One side of a painting robot's wrist body turns on this hollow journal, and the shaft for the last axis runs through it at up to 3,750 rpm. From its seat on the wrist body, counted outward, the body offers a 32 mm bore inward, four M3 threads on a 39.5 mm circle and a recess 49 mm wide; a 25 x 47 x 12 bearing in the fork sits from 12.5 to 24.5 mm, the 8 mm shaft has 8 x 16 x 5 bearings from -3 to 2 and from 30 to 35 mm and an 8 x 12 x 3 seal from 26 to 29, and a pulley begins at 39. The body is in the fork by then, so the journal goes in from outside, through the large bearing's 47 mm bore in the fork, before that bearing. The large bearing carries about 280 N, grease in the body must stay in, the small bearings are tight on the shaft, and 200 are needed a year.

All the seats share one axis, so this is a turned piece, in C45. The load is small: 280 N at 18.5 mm from the seat is 5 N m, or less than 4 MPa in the 25 mm journal with its 10 mm hole.

A 31.97 mm spigot, 6 mm long, centres it in the body. An O-ring groove in the spigot keeps the grease in. The 46 mm flange, 4 mm thick, takes the four screws, passes through the fork's 47 mm bore and fits the recess.

The journal is 25.01 mm, a press fit for the large bearing, which rests on a 29 mm shoulder. A groove at 24.5 mm takes a circlip behind it.

The small bearings' bores are 16.01 mm, so their outer rings slide. If they were tight as well, pressing would go through the balls. Reliefs of 13 mm keep each shoulder off the turning inner ring. The seal sits in a 12 mm bore just inside the outer bearing.

CAD program (build123d, mm):

```python
"""Trunnion."""

import math
from typing import NamedTuple
from build123d import *

LEAD = 0.5  # lead-in chamfer on bores and spigots
PLAY = 0.03  # a spigot's clearance on its diameter
TIGHT = 0.01
SLIP = 0.01  # play of a ring that slides to its place, g5 or H6; from 50 across, g6 or G7
SHIM_T = 0.5
PITCH = {2: 0.4, 3: 0.5, 4: 0.7, 5: 0.8, 6: 1, 8: 1.25, 10: 1.5, 12: 1.75}
TAP_DRILL = {2: 1.6, 3: 2.5, 4: 3.3, 5: 4.2, 6: 5, 8: 6.8, 10: 8.5, 12: 10.2}
CLEAR = {2: 2.4, 3: 3.4, 4: 4.5, 5: 5.5, 6: 6.6, 8: 9, 10: 11, 12: 13.5}
POINT = 140  # drill point
ADD = Mode.ADD
CUT = Mode.SUBTRACT


def xyz(axis, level, spot=(0, 0)):
    """The point at that level along an axis; a spot is (y, z) on X, (x, z) on Y and (x, y) on Z."""
    u, v = spot[:2]
    return Vector({"X": (level, u, v), "Y": (u, level, v), "Z": (u, v, level)}[axis[-1]])


def way(side):
    return xyz(side, -1 if side[0] == "-" else 1)


def facing(side, level, spot=(0, 0), turn=0):
    """A place whose z points to that side."""
    return Plane(xyz(side, level, spot), xyz(side, 0, (1, 0)), way(side)).location * Rot(0, 0, turn)


def polar(r, angle, centre=(0, 0)):
    return centre[0] + r * math.cos(math.radians(angle)), centre[1] + r * math.sin(math.radians(angle))


def ring(pcd, count, start=0, centre=(0, 0)):
    return [polar(pcd / 2, start + 360 * k / count, centre) for k in range(count)]


def rect(u0, u1, v0, v1, r=0):
    return [(u0, v0, r), (u1, v0, r), (u1, v1, r), (u0, v1, r)]


def corners(points, closed=True):
    """Each corner as (in, middle of its arc or None, out). A third number rounds a corner; a negative one chamfers it."""
    out = []
    for k, p in enumerate(points):
        here, size = Vector(p[:2]), p[2] if len(p) > 2 else 0
        if not size or not closed and k in (0, len(points) - 1):
            out.append((here, None, here))
            continue
        a, b = ((Vector(q[:2]) - here).normalized() for q in (points[k - 1], points[(k + 1) % len(points)]))
        half = math.radians(a.get_angle(b)) / 2
        back = size / math.tan(half) if size > 0 else -size
        middle = here + (a + b).normalized() * (size / math.sin(half) - size) if size > 0 else None
        out.append((here + a * back, middle, here + b * back))
    return out


def sketch(points, place=lambda p: p):
    """A flat face inside these corners."""
    edges, marks = [], corners(points)
    for (a, middle, b), (after, _, _) in zip(marks, marks[1:] + marks[:1]):
        if middle is not None:
            edges.append(Edge.make_three_point_arc(place(a), place(middle), place(b)))
        elif (a - b).length > 1e-6:
            edges.append(Edge.make_line(place(a), place(b)))
        if (b - after).length > 1e-6:
            edges.append(Edge.make_line(place(b), place(after)))
    return Face(Wire(edges))


def turned(axis, profile, centre=(0, 0), mode=ADD, side=1):
    """Revolves a profile of (diameter, level), drawn on that side, about an axis."""
    half = [(p[0] / 2, *p[1:]) for p in profile]
    face = sketch(half, lambda p: xyz(axis, p.Y, (centre[0] + side * p.X, centre[1])))
    return revolve(face, Axis(xyz(axis, 0, centre), way(axis)), mode=mode)


def cone_tip(d, angle=POINT):
    return d / 2 / math.tan(math.radians(angle / 2))


class Holes(NamedTuple):
    """A pattern of holes that start at a level and run in from a side. kind: drill, ream or tap; head: counterbore (d, depth)."""

    side: str
    level: float
    spots: list
    d: float
    depth: float
    kind: str = "drill"
    through: bool = True
    head: tuple = (0, 0)

    @property
    def drilled(self):
        """Depth of the drill's full diameter."""
        return self.depth + (0 if self.through else {"drill": 0, "ream": 1, "tap": 3 * PITCH.get(self.d, 1.5)}[self.kind])

    @property
    def drill(self):
        return {"drill": self.d, "ream": round(self.d - 0.2, 2), "tap": TAP_DRILL.get(self.d, self.d - 1.5)}[self.kind]

    def seats(self, lift=0):
        """Where the screws' heads bear."""
        return [facing(self.side, self.level, s) * Pos(0, 0, lift - self.head[1]) for s in self.spots]

    def threads(self):
        ends = [(p.position, (p * Pos(0, 0, self.head[1] - self.depth)).position) for p in self.seats()]
        return [{"male": False, "d": self.d, "pitch": PITCH[self.d], "from": list(a), "to": list(b)} for a, b in ends]


def clearance(side, level, spots, m, depth, sunk=0):
    return Holes(side, level, spots, CLEAR[m], depth, head=({2: 4.4, 3: 6, 4: 8, 5: 10, 6: 11, 8: 15, 10: 18, 12: 20}[m], sunk) if sunk else (0, 0))


def tapped(side, level, spots, m, depth, through=False):
    return Holes(side, level, spots, m, depth, "tap", through)


def drill(*patterns):
    tools = []
    for h in patterns:
        profile = [(0, 0), *([(h.head[0], 0), (h.head[0], -h.head[1])] if h.head[1] else []), (h.d, -h.head[1]), (h.d, -h.depth)]
        if h.drilled > h.depth:
            profile += [(h.drill, -h.depth), (h.drill, -h.drilled)]
        profile.append((0, -h.drilled - (0 if h.through else cone_tip(h.drill))))
        tool = Solid.revolve(sketch([(d / 2, z) for d, z in profile], lambda p: Vector(p.X, 0, p.Y)), 360, Axis.Z)
        tools += [facing(h.side, h.level, s) * tool for s in h.spots]
    add(tools, mode=CUT)


CORD = 2
GLAND_H = 1.6
FLOOR_GAP = 0.2


class Bore(NamedTuple):
    """A seat with a lead-in: steps of (d, depth from the level). seal: mean diameter of an O-ring in the first step's floor; gap: left over that floor."""

    side: str
    level: float
    centre: tuple
    steps: list
    seal: float = 0
    gap: float = FLOOR_GAP

    def at(self, depth):
        return self.level + (depth if self.side[0] == "-" else -depth)

    def o_ring(self):
        return facing(self.side, self.at(self.steps[0][1] - self.gap + GLAND_H - CORD / 2), self.centre)


FORK_Y = 52
EAR_BEARING = (25, 47, 12)
WEB_Y = 16
TRUNNION_Y = -27
MITRE_ROOM = Bore("-Y", TRUNNION_Y, (0, 0), [(32, WEB_Y - TRUNNION_Y)])
TRUNNION_TAPS = tapped("-Y", TRUNNION_Y, ring(39.5, 4, 45), 3, 7)
SMALL_BEARING, SHAFT_SEAL = (8, 16, 5), (8, 12, 3)  # 688; the lip seal between the mitre shaft's two
TRUNNION_BEARINGS, TRUNNION_END = (-3, 30), 35  # where the mitre shaft's bearings start, each side of a shoulder; the outer end
CLIP_Z = FORK_Y + TRUNNION_Y - SHIM_T  # the ear's bearing ends here, along the trunnion
BEARING_Z = CLIP_Z - EAR_BEARING[2]
TRUNNION_SPIGOT, SHAFT_SEAL_Z = (MITRE_ROOM.steps[0][0] - PLAY, -6), TRUNNION_BEARINGS[1] - 1 - SHAFT_SEAL[2]
TRUNNION_OUTSIDE = [(EAR_BEARING[0] + TIGHT, TRUNNION_END, -LEAD), (EAR_BEARING[0] + TIGHT, BEARING_Z), (29, BEARING_Z), (29, 4), (46, 4, -LEAD), (46, 0), (TRUNNION_SPIGOT[0], 0), (*TRUNNION_SPIGOT, -LEAD)]
TRUNNION_BORE, TRUNNION_RELIEF, TRUNNION_WAY = SMALL_BEARING[1] + SLIP, 13, 10  # the outer rings slide in, so that only the inner ones are pressed
TRUNNION_FRONT = [(TRUNNION_BORE, TRUNNION_END, -LEAD), (TRUNNION_BORE, TRUNNION_BEARINGS[1]), (TRUNNION_RELIEF, TRUNNION_BEARINGS[1]), (TRUNNION_RELIEF, TRUNNION_BEARINGS[1] - 1), (SHAFT_SEAL[1], TRUNNION_BEARINGS[1] - 1), (SHAFT_SEAL[1], SHAFT_SEAL_Z), (TRUNNION_WAY, SHAFT_SEAL_Z)]
TRUNNION_SHOULDER = TRUNNION_BEARINGS[0] + SMALL_BEARING[2]
TRUNNION_REAR = [(TRUNNION_BORE, TRUNNION_SPIGOT[1], -LEAD), (TRUNNION_BORE, TRUNNION_SHOULDER), (TRUNNION_RELIEF, TRUNNION_SHOULDER), (TRUNNION_RELIEF, TRUNNION_SHOULDER + 1), (TRUNNION_WAY, TRUNNION_SHOULDER + 1)]
TRUNNION_GLAND = (29, TRUNNION_SPIGOT[0], -4.5, -1.5)  # for the O-ring on its spigot
TRUNNION_GROOVE = (23.9, EAR_BEARING[0] + TIGHT, CLIP_Z, CLIP_Z + 1.3)  # DIN 471 25
TRUNNION_HOLES = clearance("+Z", 4, TRUNNION_TAPS.spots, 3, 4)

with BuildPart() as trunnion:
    turned("Z", TRUNNION_OUTSIDE + TRUNNION_REAR + TRUNNION_FRONT[::-1])
    for groove in (TRUNNION_GROOVE, TRUNNION_GLAND):
        turned("Z", rect(*groove), mode=CUT)
    drill(TRUNNION_HOLES)

result = trunnion.part
```
